Cooling air of 1,000 m³/h enters an outdoor charging column (IP54) through its hinged left door; 1,000 are needed a year, without press tools for large panels. With heights from the ground and depths from the cabinet's front face, in mm, the door has room from 50 to 444 deep and 97 to 1,644 high, its outer face lies 25 outside the frame, and an 18 high collar round the opening (70 to 398 by 128 to 1,620) presses a 9 thick sponge gasket on its inner face. Three knuckles in its rear corner at 260, 860 and 1,460 let it swing 105 degrees, three cams near its front edge at 260, 941 and 1,500 hold it with about 105 N each, a handle at 95 deep and 941 high has a 16 neck and M4 screws 16 above and 92 below, and a filter mat 230 x 1,372 lies behind, centred at 257 and 825.

Air has to pass and rain must not, on a panel too large for a press tool of its own. I use louvres that open downward: one small turret tool forms all 130, in two columns of 65. Each throat is 4.5 high and about 100 wide, so together they give 0.059 m², and 0.278 m³/s passes at 4.7 m/s. The columns stay within the filter's width and leave a flat border for the gasket.

The sheet is 1.5 mm 304, which stands the weather. The turret also punches the handle's holes, 16.2 and 4.5, and notches the corners; the brake folds the rims. These are 20 deep, which stiffens the edges and stays 5 short of the frame.

At 386 x 1,539 the door keeps a gap of 4 all round. Between cams I expect it to bow by about 1. The gasket's squeeze then falls from 3.5 to 2.5 of its 9, or 28%, less any play in the cams.

The model, in build123d:

```python
"""Left door."""

from functools import cache
from build123d import *

X, Y, Z = Vector(1, 0, 0), Vector(0, 1, 0), Vector(0, 0, 1)
BOTH = (-1, 1)
CUT = Mode.SUBTRACT
HALF = 357
BACK = 464
THIN = 1.5
RETURN = 20  # folded rim of the doors and the back
DOOR_GAP = 4
DOOR_BOTTOM = 101
POST = 50
SIDE_DOOR_Y, SIDE_DOOR_TOP = (POST + DOOR_GAP, BACK - RETURN - DOOR_GAP), 1640
LOUVRE_ROWS, LOUVRE_PITCH, LOUVRE_FIRST = 65, 21.1, 143
LOUVRE_WIDE, LOUVRE_HIGH = 11, 6
LOUVRE_LONG, LOUVRE_APART, AIR_Y = 108, 120, 257
SIDE_LOCK_Z = 941
SIDE_LOCK_Y = 95


def at(point, way=Z, across=None):
    """A place whose z points along way."""
    way = Vector(way)
    return Plane(point, across or (X if abs(way.X) < 1e-6 else Y if abs(way.Y) < 1e-6 else Z), way).location


def on(places, spots):
    """Each spot on each place."""
    return [place * spot for place in places for spot in spots]


def lifted(places, z):
    return on(places, [Pos(0, 0, z)])


def front(y):
    """Sketch in x and z, extrude to the front."""
    return Plane.XZ.offset(-y)


def side(x):
    """Sketch in y and z, extrude to the right."""
    return Plane.YZ.offset(x)


def outline(points):
    """A polygon; a third number rounds that corner."""
    with BuildSketch() as sketch:
        Polygon(*[p[:2] for p in points], align=None)
        for p in points:
            if len(p) == 3:
                fillet(sketch.vertices().sort_by_distance((p[0], p[1], 0))[0], p[2])
    return sketch.sketch


def panel(wide, high, radius=0):
    with BuildSketch() as sketch:
        RectangleRounded(wide, high, radius) if radius else Rectangle(wide, high)
    return sketch.sketch


def beside(points, gap):
    """The line that runs gap to the left of an open line."""
    points = [Vector(p) for p in points]
    lefts = [Z.cross((b - a).normalized()) for a, b in zip(points, points[1:])]
    moved = [p + (m + n) * (gap / (1 + m.dot(n))) for p, m, n in zip(points, lefts[:1] + lefts, lefts + lefts[-1:])]
    return [(p.X, p.Y) for p in moved]


def folded(points, t, radius=None):
    """Section of a bent sheet that lies to the left of the line; the inside radius is one thickness unless given."""
    radii = radius if isinstance(radius, list) else [radius or t] * (len(points) - 2)
    near, far = list(points), beside(points, t)
    for k, radius in enumerate(radii, 1):
        a, b, c = (Vector(p) for p in points[k - 1:k + 2])
        to_left = (b - a).cross(c - b).Z > 0
        near[k], far[k] = (*near[k], radius + t * to_left), (*far[k], radius + t * (not to_left))
    return outline(near + far[::-1])


def prism(plane, sketch, depth, mode=Mode.ADD, taper=0):
    extrude(plane * sketch, abs(depth), dir=plane.z_dir * (1 if depth > 0 else -1), taper=taper, mode=mode)


def drill(places, d, depth):
    """Holes that run from each place against its z, as a screw does."""
    with Locations(places):
        Cylinder(d / 2, depth, align=(Align.CENTER, Align.CENTER, Align.MAX), mode=CUT)


def flange(middle, out, up, long, high, t, relief=0):
    """Folds a leg up from a sheet. middle lies on the sharp outer corner of the bend."""
    plane = Plane(middle, out, out.cross(up))
    if relief:
        prism(plane.offset(-long / 2 - relief), Pos(-1.5 * t, t / 2) * panel(3 * t, t), long + 2 * relief, CUT)
    prism(plane.offset(-long / 2), folded([(-4 * t, 0), (0, 0), (0, high)], t), long)


def pan(place, wide, high, rim, t):
    """A sheet with four rims that rise along the place's z."""
    plane = Plane(place)
    prism(plane, panel(wide - 4 * t, high - 4 * t), t)
    for way, reach, long in ((plane.x_dir, wide, high), (plane.y_dir, high, wide)):
        for s in BOTH:
            flange(plane.origin + way * (s * reach / 2), way * s, plane.z_dir, long - 4 * t, rim, t)


def on_side(s, y, z, x=HALF):
    return at((s * x, y, z), X * s, Y * s)


SIDE_LOCKS = [on_side(s, SIDE_LOCK_Y, SIDE_LOCK_Z) for s in BOTH]
LOCK_HOLES = [Pos(0, 16), Pos(0, -92)]


def lock_holes(place, t):
    drill([place], 16.2, t)
    drill(on([place], LOCK_HOLES), 4.5, t)


def louvre_hood():
    with BuildPart() as hood:
        prism(side(-LOUVRE_LONG / 2), outline([(0, 0), (LOUVRE_WIDE, 0), (0, LOUVRE_HIGH)]), LOUVRE_LONG)
        half = LOUVRE_LONG / 2
        ends = [(-half, 0), (half, 0), (half - LOUVRE_HIGH, LOUVRE_HIGH), (LOUVRE_HIGH - half, LOUVRE_HIGH)]
        prism(front(LOUVRE_WIDE), outline(ends), LOUVRE_WIDE, Mode.INTERSECT)
    return hood.part


@cache
def make_right_door():
    hood = louvre_hood()
    louvres = [on_side(1, AIR_Y + s * LOUVRE_APART / 2, LOUVRE_FIRST + k * LOUVRE_PITCH) for s in BOTH for k in range(LOUVRE_ROWS)]
    with BuildPart() as door:
        middle = (HALF, sum(SIDE_DOOR_Y) / 2, (DOOR_BOTTOM + SIDE_DOOR_TOP) / 2)
        pan(at(middle, -X), SIDE_DOOR_Y[1] - SIDE_DOOR_Y[0], SIDE_DOOR_TOP - DOOR_BOTTOM, RETURN, THIN)
        lock_holes(SIDE_LOCKS[1], THIN)
        with Locations(louvres):
            add(hood)
        with Locations(lifted(louvres, -THIN)):
            add(hood, mode=CUT)
    return door.part


part = make_right_door()

result = part.mirror(Plane.YZ)
```
